Shaft of a servo motor with a built-in brake, for the two heaviest joints of an industrial robot; 600 a year. Positions are from the motor's flange face, "front" being the output side.

- Front: a gear hub of 35 mm bore with a 10 x 8 x 56 key, 12 to 68 mm out. An M12 screw draws the hub against the shaft's end, 74 mm out. The hub's rear edge is 5 mm out. On one of the two joints the hub carries a spur pinion of 46 mm pitch diameter and 20° pressure angle, its teeth centred 129 mm out, with up to 66 N m; on the other it passes torque alone.
- Seal lip on 40 mm, from 3 in front to 4 behind.
- Ball bearing 40 x 80 x 18, 8 to 26 behind.
- Magnet rotor, 50 mm bore, pressed on, 43 to 166 behind.
- Brake disc, 36 mm bore with one flat 16 mm from the centre, 210 to 230 behind.
- Ball bearing 30 x 62 x 16, 271 to 287 behind.
- Encoder magnet's holder: a shank 8 mm thick and 5 long, bonded into the rear end, 288 behind.
- Torque 104 N m at the peak, brake 72 N m, 3100 rpm.

Everything has to go on from one end or the other, so the thickest part is in the middle: 35, 40, 50, 36, 30 and 14 mm from front to rear. The front bearing stops against the 50 mm step and the rear one against the 36 mm step. The rotor comes over the rear end and needs no key, as it is pressed on.

In torsion the keyway is the weak place. It is 5 mm deep and leaves 30 mm: 16 × 104 N m / (π × 30³) = 20 MPa. The pinion's side push is worse: 66 N m / (23 mm × cos 20°) = 3.05 kN, 124 mm in front of the hub's rear edge. That is 378 N m, or 90 MPa in the 35 mm shaft, reversed at every turn. Key and hub edge raise it about 2.4 times, to 216 MPa, and plain C45 endures some 240 MPa at this size. That is too little to spare. The parts list still has C45, and must be changed to 42CrMo4, quenched and tempered. It feels the notches more, but endures more: 2.9 × 90 = 261 MPa against some 360 MPa.

The step from 35 to 40 mm lies where this bending is greatest, at 91 MPa. A sharp root, with only the 0.2 mm that a pointed tool leaves, would raise that up to 3.6 times, to 328 MPa, too near the 360. The root therefore has a radius of 0.8 mm, for which the hub leaves 1 mm: 2.3 × 91 = 209 MPa. The step from 40 to 50 mm still sees 430 N m, or 68 MPa. It has 0.8 mm too, which the bearing's rounded corner clears: 2.7 × 68 = 184 MPa.

The seal lip runs at π × 40 mm × 3100 rpm = 6.5 m/s, which would wear a groove into soft steel. The whole shaft is therefore nitrided, 0.4 mm deep and to 600 HV, about 55 HRC, with the thread masked. Induction-hardening the track alone would end 1 mm from the root of the 40 mm step, and weaken it there. The track, from 3 in front to 4 behind, is then ground without feed, as a spiral would pump grease past the lip.

The shaft is turned, then keyway and brake flat are milled, the shaft is nitrided, and the bearing seats are ground 0.01 mm over size so that the inner rings sit tight.

The flat runs out at the rear bearing's step, so the brake disc slides on from behind. The front end has an M12 thread 30 deep. The rear hole is 6 deep, which leaves 1 mm for adhesive under the shank.

The part in CadQuery (millimetres):

```python
"""Large motor shaft."""

import math
import cadquery as cq

LEAD_IN = 0.5
TIGHT = 0.01  # of a bearing's seat on a shaft: k5
PITCH = 1.75  # M12
DRILL_POINT = 140
BEARINGS = {"6206": (30, 62, 16), "6208": (40, 80, 18)}
KEY_TIGHT = 0.02  # P9

SPIGOT_HEIGHT = 4
FRONT_BEARING_Z = 8
REAR_BOSS = 30
SHAFT_SHORT, HOLDER_SHANK = 12, (8, 5)  # a brass holder keeps the magnet's field out of the steel shaft
BEARING_FLOAT = 1
ROOT_RADIUS = 0.8  # the hub leaves 1, and the front bearing's corner clears it

length, shaft_length = 300, 70
bolt = 12
front, rear = BEARINGS["6208"], BEARINGS["6206"]
key_shaft, key_width, key_height, key_sunk, key_span = 35, 10, 8, 5, (-68, -12)
brake_length = 60

# where the steps end, along the axis
start = -SPIGOT_HEIGHT - shaft_length
pilot_end = FRONT_BEARING_Z + front[2]
brake_start, brake_end = length - REAR_BOSS - brake_length, length - REAR_BOSS
shoulder = length - REAR_BOSS + BEARING_FLOAT
bearing_end = shoulder + rear[2]
end = length - SHAFT_SHORT

# radii of the steps
key_r = key_shaft / 2
front_r = (front[0] + TIGHT) / 2
rotor_r = front[0] * 5 // 4 / 2
hub_r = (rear[0] + 6) / 2
rear_r = (rear[0] + TIGHT) / 2
tip_r = 14 / 2
tip_edge = 0.4 * (end - bearing_end)


def motor_shaft_section():
    """The half section, with a radius in the roots at both ends of the front bearing's seat, where a pinion bends the shaft most."""
    return (
        cq.Workplane("XZ")
        .moveTo(0, start)
        .lineTo(key_r - LEAD_IN, start)
        .lineTo(key_r, start + LEAD_IN)
        .lineTo(key_r, -SPIGOT_HEIGHT - ROOT_RADIUS)
        .tangentArcPoint((key_r + ROOT_RADIUS, -SPIGOT_HEIGHT), relative=False)
        .lineTo(front_r - LEAD_IN, -SPIGOT_HEIGHT)
        .lineTo(front_r, -SPIGOT_HEIGHT + LEAD_IN)
        .lineTo(front_r, pilot_end - ROOT_RADIUS)
        .tangentArcPoint((front_r + ROOT_RADIUS, pilot_end), relative=False)
        .lineTo(rotor_r - LEAD_IN, pilot_end)
        .lineTo(rotor_r, pilot_end + LEAD_IN)
        .lineTo(rotor_r, brake_start - LEAD_IN)
        .lineTo(rotor_r - LEAD_IN, brake_start)
        .lineTo(hub_r, brake_start)
        .lineTo(hub_r, shoulder - LEAD_IN)
        .lineTo(hub_r - LEAD_IN, shoulder)
        .lineTo(rear_r, shoulder)
        .lineTo(rear_r, bearing_end - LEAD_IN)
        .lineTo(rear_r - LEAD_IN, bearing_end)
        .lineTo(tip_r, bearing_end)
        .lineTo(tip_r, end - tip_edge)
        .lineTo(tip_r - tip_edge, end)
        .lineTo(0, end)
        .close()
    )


def drilled(level, inward, steps):
    """A hole on the axis from its steps (diameter, depth), with the drill's point."""
    points, depth = [(0, level)], 0
    for d, deep in steps:
        points += [(d / 2, level + inward * depth), (d / 2, level + inward * deep)]
        depth = deep
    point = steps[-1][0] / 2 / math.tan(math.radians(DRILL_POINT / 2))
    points.append((0, level + inward * (depth + point)))
    return cq.Workplane("XZ").polyline(points).close().revolve(360, (0, 0), (0, 1))


shaft = motor_shaft_section().revolve(360, (0, 0), (0, 1))

keyway = (
    cq.Workplane("YZ", origin=(key_r - key_sunk, 0, sum(key_span) / 2))
    .slot2D(key_span[1] - key_span[0], key_width - KEY_TIGHT, 90)
    .extrude(key_height)
)

brake_flat = (
    cq.Workplane("YZ", origin=(hub_r - 2, 0, (brake_start + brake_end + 5) / 2))
    .rect(50, brake_end + 5 - brake_start)
    .extrude(2.5)
)

thread_depth = 2.5 * bolt
tap_drill = round(bolt - PITCH + 0.01, 1)
end_thread = drilled(start, 1, [(bolt, thread_depth), (tap_drill, thread_depth + 2 * PITCH)])

holder_seat = drilled(end, -1, [(HOLDER_SHANK[0], HOLDER_SHANK[1] + 1)])

result = shaft.cut(keyway).cut(brake_flat).cut(end_thread).cut(holder_seat)
```
